- Soft foot for a desktop equipment rack, four to a rack: 12,000 a year.
- It carries up to 196 N and must neither scratch the desk nor let metal touch it.
- Datum: the rack's flat underside, on the foot's axis, measuring downward.
- A steel bush, 8.5 mm across and 3 mm long, bears on the underside. Its lowest 1 mm is a rim 12 mm across. The foot must stay on this bush when the rack is lifted.
- An M5 button-head screw clamps the bush from below. Its head is 9.5 mm across, and reaches from 3 mm to 5.75 mm down. A hexagon key must reach it.
- The rack's side edge is 15 mm from the axis.
- Dry rooms, on painted or varnished desks.

Since the bush takes the screw's clamping force, the foot itself can be plain rubber: EPDM of 80 Shore A, compression-moulded round the bush. It must be a non-staining grade, since ordinary black rubber can discolour paint and varnish where it stands for long; the grade is still to be tried on both. The rubber wraps the rim, 2 mm thick above it and with a 1 mm wide lip below, so it can't pull off.

A 10 mm recess clears the screw head and lets the key in. At 8 mm high, the foot keeps the head 2.25 mm above the desk. I estimate that the rubber gives 1.3 mm under load, still to be tested, so the head should stay clear.

The foot is about 17 mm across at its widest, just above the desk, and 15 mm at the top. It parts at its widest rim, and the taper lets it leave the mould. With the bottom edge rounded to 0.8 mm, about 102 mm² touches the desk: 196 N / 102 mm² = 1.9 MPa.

The model, in OpenSCAD:

```openscad
// Foot. Hangs from z = 0; the rubber wraps the bush's rim, which holds it against the base.

$fn = 96;

FOOT_D = 17;
FOOT_TOP_D = 15;
FOOT_H = 8;
FOOT_R = 0.8;
// a headed steel bush, moulded in, takes the screw's clamp
BUSH_D = 8.5;
BUSH_L = 3;
RIM_D = 12;
RIM_T = 1;
RECESS_D = 10;  // for the screw's head

eps = 0.01;

module foot_outline() {
    draft = atan((FOOT_D - FOOT_TOP_D) / 2 / FOOT_H);
    fillet_x = FOOT_D / 2 - FOOT_R * (1 + sin(draft)) / cos(draft);
    steps = 24;

    rotate_extrude()
        polygon([
            [0, -FOOT_H],
            for (i = [0 : steps])
                let (a = -90 + (90 + draft) * i / steps)
                [fillet_x + FOOT_R * cos(a), -FOOT_H + FOOT_R + FOOT_R * sin(a)],
            [FOOT_TOP_D / 2, 0],
            [0, 0]
        ]);
}

module rim() {
    translate([0, 0, -BUSH_L])
        cylinder(d = RIM_D, h = RIM_T);
}

module recess() {
    translate([0, 0, -BUSH_L - FOOT_H])
        cylinder(d = RECESS_D, h = FOOT_H + eps);
}

difference() {
    foot_outline();
    translate([0, 0, -FOOT_H - eps])
        cylinder(d = BUSH_D, h = FOOT_H + 2 * eps);
    rim();
    recess();
}
```
